- Holds the left pivot of a heavy instrument lid that must settle freely on its gasket.
- Datum: x from the middle (left is negative), y rearwards from the chamber axis, z from the bench.
- Deck: top at z = 250; M4 nuts at x = −90.5, y = 174 and 260.
- Pivot: 6 mm shoulder screw at y = 187, z = 276 with the lid shut. It must rise 1.5 and sink 4 mm.
- Lid: side face at x = −101 with a 1.6 mm washer on it; the shoulder is 16 mm long.
- Open lid: its tail dips to z = 252 between y = 187 and 206, inside x = −101.
- Stop bar: 8 mm square on the deck, front face at y = 181, end at x = −96. The bracket must back it against forward thrust.
- Worst load, with the pivot sunk: 630 N rearwards at the pivot and 600 N forwards from the bar.
- In view, wiped often; 800 left-hand pieces a year.

The pivot load and the bar's thrust oppose each other, so one stiff piece should carry both. I use 3 mm stainless 304, laser-cut, folded once and tumbled; it needs no coat.

- The upright's inner face is at x = −103, just outside the washer. A slot 6.3 mm wide gives the pivot its 5.5 mm of travel.
- The foot turns inwards, so its front screw is hidden under the lid.
- A 30 mm notch splits it into two feet, because the open lid's tail dips below the foot's top face at z = 253. The notch's front edge, at y = 181, backs the stop bar.
- 630 N on the slot's edge is 630 / (6 × 3) = 35 MPa.
- Tipping lifts the front foot with 630 × 22 / 86 = 161 N. Its 14 mm wide bend then sees 161 × 12.5 / 21 = 96 MPa. The bar's thrust adds up to 600 × 13.5 / 98 = 83 MPa; the sum stays below yield, about 205.

The model, in CadQuery:

```python
"""Left hinge bracket. Its two feet turn in under the lid; the open lid's tail dips between them."""

import cadquery as cq

CLEAR = {3: 3.4, 4: 4.5, 5: 5.5, 6: 6.6}  # clearance holes
HALF = 174.5
DECK = 250
LID_TOP = 284
TAIL_HALF = 101
PIVOT_Y = 187
PIVOT_Z = 276
HINGE_T = 3
HINGE_X = TAIL_HALF + 2
HINGE_Y = (167, 268)
FLOAT = (1.5, 4)  # the pivots rise and sink so far in their slots
STOP_Y = 181
TAIL_GAP = 30

side = -1
front, rear = HINGE_Y
inside = 1.3 * HINGE_T
wall, face, tip = side * (HINGE_X + HINGE_T), side * HINGE_X, side * (HINGE_X - 20)

bracket = (
    cq.Workplane("XZ", origin=(0, rear, 0))
    .polyline([(wall, LID_TOP), (wall, DECK), (tip, DECK), (tip, DECK + HINGE_T), (face, DECK + HINGE_T), (face, LID_TOP)])
    .close()
    .extrude(rear - front)
    .edges("|Y and <X and <Z")
    .fillet(inside + HINGE_T)
    .edges(cq.selectors.NearestToPointSelector((face, (front + rear) / 2, DECK + HINGE_T)))
    .fillet(inside)
)

outline = (
    cq.Workplane("YZ")
    .polyline([(front, DECK), (rear, DECK), (rear, DECK + 18), (PIVOT_Y + 8, LID_TOP), (front, LID_TOP)])
    .close()
    .extrude(side * HALF)
    .edges("|X")
    .edges("not <Z")
    .fillet(5)
)

# the slot lets the lid settle on its gasket
slot = (
    cq.Workplane("YZ", origin=(0, PIVOT_Y, PIVOT_Z + (FLOAT[0] - FLOAT[1]) / 2))
    .slot2D(sum(FLOAT) + 6.3, 6.3, 90)
    .extrude(side * HALF)
)

gap = (
    cq.Workplane("YZ", origin=(0, STOP_Y + TAIL_GAP / 2, DECK))
    .rect(TAIL_GAP, 20)
    .extrude(side * HALF)
    .edges("|X")
    .fillet(2)
)

screw_holes = (
    cq.Workplane("XY", origin=(0, 0, DECK - 1))
    .pushPoints([(side * (HINGE_X - 12.5), y) for y in (front + 7, rear - 8)])
    .circle(CLEAR[4] / 2)
    .extrude(HINGE_T + 2)
)

result = bracket.intersect(outline).cut(slot).cut(gap).cut(screw_holes)
```
